Close the far end of a small air bellows that works between 80 kPa vacuum and 130 kPa pressure. Its soft neck has a 7.8 mm bore and a 0.9 mm wall, and sits in a steel ring with a 9.6 mm hole, 1.2 mm thick. With the ring's middle as datum, the neck ends 5 mm outward and has a bead 2.2 mm outward. Inward, the folds leave an 11.2 mm bore. A fixed stop with an air slot stands 11 mm inward when the bellows is at its normal short length; your piece must meet it when the bellows shortens by 4 mm more. The closure has to come out again for repair. 20,000 a year.

Pressure pushes the cap out with 0.13 × 53 mm² = 7 N, and the neck must seal without glue. An 8.2 mm land under the ring leaves 0.7 mm for the 0.9 mm wall, a squeeze of about a fifth. An 8.8 mm barb at the bead holds the cap in, but lets it be pulled for repair.

A nose runs 7 mm inward, which leaves the 4 mm wanted before it meets the stop. It tapers to 6.2 mm, well clear of the folds. A 10.4 mm flange, 1.4 mm thick, stops the cap on the neck's end.

Acetal is stiff and slides well against folds that touch the nose. It is injection moulded in halves that part through the axis. A bush forms land and barb, since a parting line there would leak. A 4 mm blind bore avoids a thick core that would sink; 1.8 mm of wall closes the end.

The model, in build123d:

```python
"""Short tip cap."""

from build123d import *

SHORT = 18
LONG = 22
FOLDS = {SHORT: 9, LONG: 12}
NECK = 5
SPIGOT_D = 8.2
AIR_D = 4
LAND, BARB_D, BARB_AT = 1, 8.8, 2.2  # the seamless land to each side of the ring's middle, and the barb that bites under the bead
NOSE_D, RESERVE = 6.2, 4  # the nose's width at its tip, and how far the bellows shortens before the nose meets the stop
NOSE = (SHORT - RESERVE) / 2
RIB_D = 10.4
CAP = 1.4  # the flange of a tip cap


def spun(points):
    """A third number rounds that corner."""
    with BuildPart() as part:
        with BuildSketch(Plane.XZ):
            Polygon(*(p[:2] for p in points), align=None)
            for r, z, radius in (p for p in points if p[2:]):
                fillet(vertices().sort_by_distance((r, z))[0], radius)
        revolve(axis=Axis.Z)
    return part.part


def spigot(nose=NOSE):
    """From the shoulder on which a neck stops, over the barb and the land in the ring, to the end of the nose."""
    r = SPIGOT_D / 2
    return [(r, NECK), (r, BARB_AT + 0.2), (BARB_D / 2, BARB_AT), (r, LAND), (r, -LAND), (NOSE_D / 2 + 0.4, -3.8), (NOSE_D / 2, -nose)]


def cap_outline(span):
    """Its nose and the stop, which reaches in by NOSE from the other end, take up that bellows' length but for the reserve; the stop has the air slot, so the nose needs none."""
    out = spigot(span - RESERVE - NOSE)[::-1] + [(RIB_D / 2 - 0.3, NECK), (RIB_D / 2, NECK + 0.3), (RIB_D / 2, NECK + CAP, 0.5), (0, NECK + CAP)]
    return out, [(AIR_D / 2 + 0.2, out[0][1]), (AIR_D / 2, NECK - 0.4), (0, NECK - 0.4)]


def make_cap(span):
    out, inner = cap_outline(span)
    return spun(out + inner[::-1])


result = [make_cap(span) for span in FOLDS if span == SHORT][0]
```
